The back of a glue robot's gantry needs a cover over its motor and leads. The same part carries the fixed end of a cable chain, which rolls along its top.

Datum: the middle of the beam's front face.

- The beam's edges are 74 mm above and below, with M3 threads 7.5 mm back, at 0 and 180 mm to either side.
- The columns' covers are 560 mm apart inside and 620 mm outside, and their backs are 131.5 mm behind the datum. The columns' tops are level with the beam's upper edge and must be covered too.
- The chain is 30 mm wide. Two M3 screws hold it from above, 218 mm left, 22.5 and 41.5 mm back.
- Leads in a bundle 16 mm wide come up 246 mm left, 32 mm back, through a rubber grommet for a 32 x 22 mm hole.

Chain and leads weigh under 1 kg. Make 300 a year, for a workshop where people wipe the machine down.

The load is small and the area large, so this is 1 mm DC01 sheet, laser-cut, folded twice into a channel and powder coated.

The flanges stand 148 mm apart inside and slip over the beam's edges. Three M3 screws go through each, in 3.4 mm holes. The channel is 558.8 mm long, 0.6 mm short of the column covers at each side, for paint and bend error.

The upper flange alone widens to 620 mm and so caps both columns without further pieces. The wide part stops 2.3 mm before the rear face, clear of the bend.

Two 4.2 mm holes take M3 clinch nuts for the chain, since 1 mm of sheet holds no useful thread and the underside can't be reached once the hood is on. The leads' opening is 32 x 22 mm with 6 mm corners, to suit the grommet. Edges are broken 0.2 mm for the hands that clean it.

CAD program (build123d, mm):

```python
"""Beam hood."""

import functools
import math
from build123d import *

CLEAR = {3: 3.4, 4: 4.5, 5: 5.5, 6: 6.6, 8: 9}
CLINCH_HOLE = {3: 4.2, 4: 5.4}
THIN = 1
THICK = 1.5
EDGE_BREAK = 0.2  # on sheet that is too large to tumble: the flat blank is brushed on both faces
PLAY = 0.6  # beside a folded edge: 0.3 for the bend, and two coats of powder
BASE_W, BASE_D = 620, 550
PEEP_D = 22
FRAME_BACK = BASE_D - THICK
COLUMN_IN = 280
BEAM_COVER_H = 150
BEAM_Y = 418
BEAM_T = 15
HOOD_SCREWS_X = (-180, 0, 180)
CHAIN_Y = 450
CHAIN_WAY_X = -246
CHAIN_SCREWS_X, CHAIN_SCREW_Y, CHAIN_WAY = -218, 9.5, (32, 22, 6)
CUT = Mode.SUBTRACT
FACING = {"+Z": (0, 0, 0), "-Z": (180, 0, 0), "+X": (0, 90, 0), "-X": (0, -90, 0), "+Y": (-90, 0, 0), "-Y": (90, 0, 0)}


def sites(facing, level, points, frame=Pos()):
    """Places on a face, their z pointing out of it; the points are the two other coordinates, in the order x, y, z."""
    k = "XYZ".index(facing[1])
    return [frame * Location((*p[:k], level, *p[k:]), FACING[facing]) for p in points]


def block(x0, x1, y0, y1, z0, z1, mode=Mode.ADD):
    with Locations(((x0 + x1) / 2, (y0 + y1) / 2, (z0 + z1) / 2)):
        Box(abs(x1 - x0), abs(y1 - y0), abs(z1 - z0), mode=mode)


def prism(axis, sketch, start, end, mode=Mode.ADD):
    """Extrudes a sketch of the two other coordinates along an axis."""
    plane = {"X": Plane.YZ.offset(start), "Y": Plane.XZ.offset(-start), "Z": Plane.XY.offset(start)}[axis]
    extrude(sketch.moved(plane.location), amount=end - start, dir=[float(a == axis) for a in "XYZ"], mode=mode)


def outline(*corners):
    """A closed sketch through corners; a third number rounds that corner."""
    with BuildSketch() as sketch:
        Polygon(*[c[:2] for c in corners], align=None)
        for corner in corners:
            if len(corner) > 2:
                fillet(sketch.vertices().sort_by_distance(corner[:2])[0], corner[2])
    return sketch.sketch


def rounded(width, height, radius, *places):
    """Rectangles with round corners, slots or discs, as a sketch."""
    with BuildSketch() as sketch:
        with Locations(*(places or [(0, 0)])):
            if width == height == 2 * radius:
                Circle(radius)
            elif min(width, height) == 2 * radius:
                SlotOverall(max(width, height), 2 * radius, rotation=90 * (height > width))
            else:
                RectangleRounded(width, height, radius)
    return sketch.sketch


def disc(d, *places):
    return rounded(d, d, d / 2, *places)


def folded(t, *corners, radius=None):
    """The section of folded sheet: the corners follow one face, and the metal lies to their left."""
    inner = radius or t
    points = [Vector(*c) for c in corners]
    ways = [(b - a).normalized() for a, b in zip(points, points[1:])]
    lefts = [Vector(-w.Y, w.X) for w in ways]
    near, far = [corners[0]], [tuple(points[0] + lefts[0] * t)[:2]]
    for p, m, n in zip(points[1:], lefts, lefts[1:]):
        left_turn = m.cross(n).Z > 0
        q = p + (m + n) * (t / (1 + m.dot(n)))
        near.append((p.X, p.Y, inner + t * left_turn))
        far.append((q.X, q.Y, inner + t * (not left_turn)))
    return outline(*near, corners[-1], tuple(points[-1] + lefts[-1] * t)[:2], *far[::-1])


def break_edges(part, t, size):
    """Breaks the outline, slots, windows and large holes of a piece of sheet, on both faces; a size of 0 leaves them as the laser does."""
    if size:
        cut_faces = [face for face in part.faces() if any(abs(edge.length - t) < 1e-4 for edge in face.edges())]
        rims = {edge for face in cut_faces for edge in face.edges()}
        chamfer([edge for face in part.faces() if face not in cut_faces for edge in face.edges() if edge in rims and not (edge.is_closed and edge.radius < PEEP_D / 2 - 1)], size)


@functools.cache
def spun(*profile):
    with BuildPart() as part:
        revolve(outline(*profile).moved(Plane.XZ.location), Axis.Z)
    return part.part


def turned(profile, places=(Pos(),), mode=Mode.ADD):
    """Revolves a profile of (radius, z) about the z of each place."""
    solid = spun(*profile)
    with Locations(*places):
        add(solid, mode=mode)


def point_of(d):
    """The length of a 140 degree drill's point."""
    return d / 2 * math.tan(math.radians(20))


def drilled(places, d, depth, blind=False):
    turned([(0, 0), (d / 2, 0), (d / 2, -depth), (0, -depth - blind * point_of(d))], places, CUT)


edge_break = EDGE_BREAK

high, deep, inside = BEAM_COVER_H / 2, FRAME_BACK + THIN - BEAM_Y, COLUMN_IN - PLAY
with BuildPart() as part:
    prism("X", folded(THIN, (0, -high), (deep, -high), (deep, high), (0, high)), -inside, inside)
    block(-BASE_W / 2, BASE_W / 2, 0, deep - 2 * THIN - 0.3, high - THIN, high)
    prism("Z", disc(CLEAR[3], *[(x, BEAM_T / 2) for x in HOOD_SCREWS_X]), -high, high, CUT)
    drilled(sites("+Z", high, [(CHAIN_SCREWS_X, CHAIN_Y - BEAM_Y + s * CHAIN_SCREW_Y) for s in (-1, 1)]), CLINCH_HOLE[3], THIN)
    prism("Z", rounded(*CHAIN_WAY, (CHAIN_WAY_X, CHAIN_Y - BEAM_Y)), high - THIN, high, CUT)
    break_edges(part, THIN, edge_break)

result = part.part
```
